- Magnetic ring of a 100/5 A measuring transformer; one cable passes through the middle as the primary.
- It carries 20 secondary turns at 5 A, 50 Hz, into 0.08 ohm of meter and 0.017 ohm of winding. They are wound with five wires in hand, one of them a turn short to make up for the core's loss.
- Accuracy class 0.5. In a fault it should saturate before five times rated current.
- Datum is the ring's axis. A plastic collar 26.2 mm in diameter stands in the eye, and the chamber is 41.2 mm wide at its narrowest.
- Coating, wire and film need 1.3 mm on every face, but only 0.9 mm on the outside toward the two chamber walls.
- Length along the axis: at most 24 mm.
- Enamelled wire is pulled tight over the edges.
- Yearly need: 100,000.

Class 0.5 leaves no room for an air gap, so the ring is closed: 0.23 mm grain-oriented strip wound on a mandrel, with its end welded. The flux then follows the grain all the way round.

The collar and wire allowance set the eye at 29.2 mm, and the chamber walls set the outside at 39 mm. With 23.9 mm of length the section is 4.9 x 23.9 mm, about 111 mm² of steel at 95% fill.

The voltage is 5 x 0.097 = 0.485 V, so the flux is 0.485 / (4.44 x 50 x 20 x 111e-6) = 0.98 T. Saturation near 1.9 T comes at about twice rated current.

The edges are ground to a 0.5 mm radius to spare the enamel. Annealing follows the grinding, to remove the stress of winding and grinding, and 0.2 mm of epoxy powder insulates the steel.

The part in CadQuery (millimetres):

```python
"""Core."""

import cadquery as cq

CORE_ID = 29.2
CORE_OD = 39
CORE_L = 23.9
CORE_R = 0.5

result = (
    cq.Workplane("XY")
    .circle(CORE_OD / 2)
    .circle(CORE_ID / 2)
    .extrude(CORE_L / 2, both=True)
    .edges("%CIRCLE")
    .fillet(CORE_R)
)
```
